Please enclose the head of a benchtop robot, 300 a year. Datum: middle of the lower edge of the head's carrier plate, on its rear face; x forward, z up. The plate is 77 mm wide, 181 high and 10 thick, and can be tapped in its edges.

In front, a moving slide fills the width to within 1 mm of the plate's edges, and its spring to within 0.5 mm. The slide's load and a shelf for the leads reach x = 89.5 at up to 37 mm from the middle. Only the leads in their clips go on to x = 95, and there they stay within 32 mm of the middle. The tool comes out underneath, so the bottom stays open. A flat roof panel, a separate part, is welded in flush between the walls and closes the top at z = 183.

Behind the plate sits a 56.4 mm square motor, centred at y = 9, z = 151 and 56 mm long, which gets warm. A brake adds 14 mm at its end. The fixed beam passes below it, with its top at z = 76. A cable chain runs at x = −57, and the cover must not reach it.

Operators work beside the head, so no sharp corners. The cover must come off for service, and needs an earth connection low inside the front if it is metal.

One strip bent to a U gives both sides and the front without a seam. At 300 a year a drawing tool wouldn't pay, so it is laser-cut from 1.5 mm DC01, bent and painted. The two front corners have a 15 mm radius for the people beside it. Inside, the lead shelf's corner clears that bend by 0.7 mm.

At the back, each side has three corners that the people beside it could be hurt by if they were left square: at x = −52, z = 109 and z = 183, and at x = 0, z = 0. They are rounded to 5 mm. The roof panel's designer is asked to end it at x = −47, so that it doesn't stand out at the upper ones. The lower ones bare the carrier plate's own corners, 1.5 mm further in, and its designer is asked to round these to 1 mm.

The sides lie flat on the plate's edges, which makes it 80 mm wide. The front's inner face is at x = 98.5, 3.5 mm ahead of the leads. Four M3 holes a side line up with the plate's edges, so no bracket intrudes where the slide has only 1 mm and its spring 0.5 mm.

Behind the plate the sides run back to x = −52, 5 mm short of the chain, so the motor's end stays open to the air. They are cut away below z = 109, 33 mm above the beam. Three slots of 28 x 3 mm a side lie beside the motor to let heat out. On the +y side the motor is 1.3 mm from the sheet. A 3.4 mm hole low in the front takes the earth screw.

The part in CadQuery (millimetres):

```python
"""Head cover. The brief's datum lies at x = 192, y = 0, z = 348 here."""

import cadquery as cq

CLEAR = {3: 3.4}
HEAD_HALF = 38.5
BACK_X = 192
COVER_REAR, COVER_FRONT, COVER_Z, COVER_STEP, COVER_TOP = 140, 292, 348, 457, 531
COVER_T, COVER_R = 1.5, 15
COVER_CORNERS, COVER_CORNER_R = [(COVER_REAR, COVER_STEP), (COVER_REAR, COVER_TOP), (BACK_X, COVER_Z)], 5  # of each side, at the back
COVER_SCREWS, COVER_EARTH_Z = [(197, z) for z in (364, 415, 448, 500)], 354
VENTS, VENT_SIZE = [(171, z) for z in (477, 487, 497)], (28, 3)


def cover_block(inset):
    """The head cover as a full block, so far inside its outer face."""
    half = HEAD_HALF + COVER_T - inset
    return (
        cq.Workplane("XY", origin=(COVER_REAR, 0, COVER_Z))
        .box(COVER_FRONT - inset - COVER_REAR, 2 * half, COVER_TOP - COVER_Z, centered=(False, True, False))
        .edges("|Z and >X")
        .fillet(COVER_R - inset)
    )


step = (
    cq.Workplane("XY", origin=(COVER_REAR - 10, 0, COVER_Z - 10))
    .box(BACK_X - COVER_REAR + 10, 4 * HEAD_HALF, COVER_STEP - COVER_Z + 10, centered=(False, True, False))
    .edges("|Y")
    .fillet(3)
)
vents = cq.Workplane("XZ").pushPoints(VENTS).slot2D(*VENT_SIZE).extrude(2 * HEAD_HALF, both=True)
screws = cq.Workplane("XZ").pushPoints(COVER_SCREWS).circle(CLEAR[3] / 2).extrude(2 * HEAD_HALF, both=True)
earth = cq.Workplane("YZ", origin=(COVER_FRONT, 0, COVER_EARTH_Z)).circle(CLEAR[3] / 2).extrude(-COVER_T)

cover = cover_block(0).cut(cover_block(COVER_T)).cut(step).cut(vents).cut(screws).cut(earth)

side_y = HEAD_HALF + COVER_T / 2
corners = [
    cover.edges(cq.selectors.NearestToPointSelector((x, y, z))).val()
    for x, z in COVER_CORNERS
    for y in (-side_y, side_y)
]
result = cover.newObject(corners).fillet(COVER_CORNER_R)
```
